We need a zero mark for the robot's turning base. The fixed base has a notch in its top rim, 2 wide and 1.5 deep, which ends 158 mm from the axis. Your part sits on the turret above and shows when the two line up. A fitter lays a 2 mm gauge blade into both marks. With the rim's top as height zero, the turret offers a vertical flat 165 from the axis, 63 wide, from height 3 to 19. It has two M5 threads at height 11, 15 to each side of the mark. The rim itself ends at 158, but at the rear the base reaches out to 175 from the axis at the same height. The part passes over it there and must not touch it. Expect spatter and the odd knock. 600 a year.

A plate on the turret's flat can hang just past its lower edge and carry the mark there.

It is 2 mm DC01, laser-cut and blackened, 60 wide and 25 high. Its lower edge ends 2 mm above the rim, so it clears the base as the turret turns.

The mark is a V in that edge, 3 wide at its mouth and 3 deep. A 2 mm blade meets both flanks 1 mm inside the V and so centres itself. A parallel slot would need clearance and leave play.

Two 5.5 holes, 30 apart, take the M5 screws. Their clearance lets the fitter shift the plate by about 0.25 mm each way before tightening.

The model, in CadQuery:

```python
"""J1 pointer: the zero mark of the turning base.

The plate is drawn lying flat. x runs down from its top edge, which sits 27 above the rim; y = 0 is the mark; z = 0 is the face on the turret's flat.
"""

import cadquery as cq

CLEAR = {3: 3.4, 4: 4.5, 5: 5.5, 6: 6.6, 8: 9, 10: 11, 12: 13.5}

POINTER_1_L, POINTER_1_W, POINTER_1_HOLES = 25, 60, [(16, -15), (16, 15)]
POINTER_T = 2

result = (
    cq.Workplane("XY")
    .box(POINTER_1_L, POINTER_1_W, POINTER_T, centered=(False, True, False))
    .edges("|Z")
    .fillet(1)
    .faces(">Z")
    .workplane(origin=(0, 0, POINTER_T))
    .pushPoints(POINTER_1_HOLES)
    .hole(CLEAR[5])
    .faces(">Z")
    .workplane(origin=(0, 0, POINTER_T))
    .polyline([(POINTER_1_L, -1.5), (POINTER_1_L, 1.5), (POINTER_1_L - 3, 0)])
    .close()
    .cutThruAll()
)
```
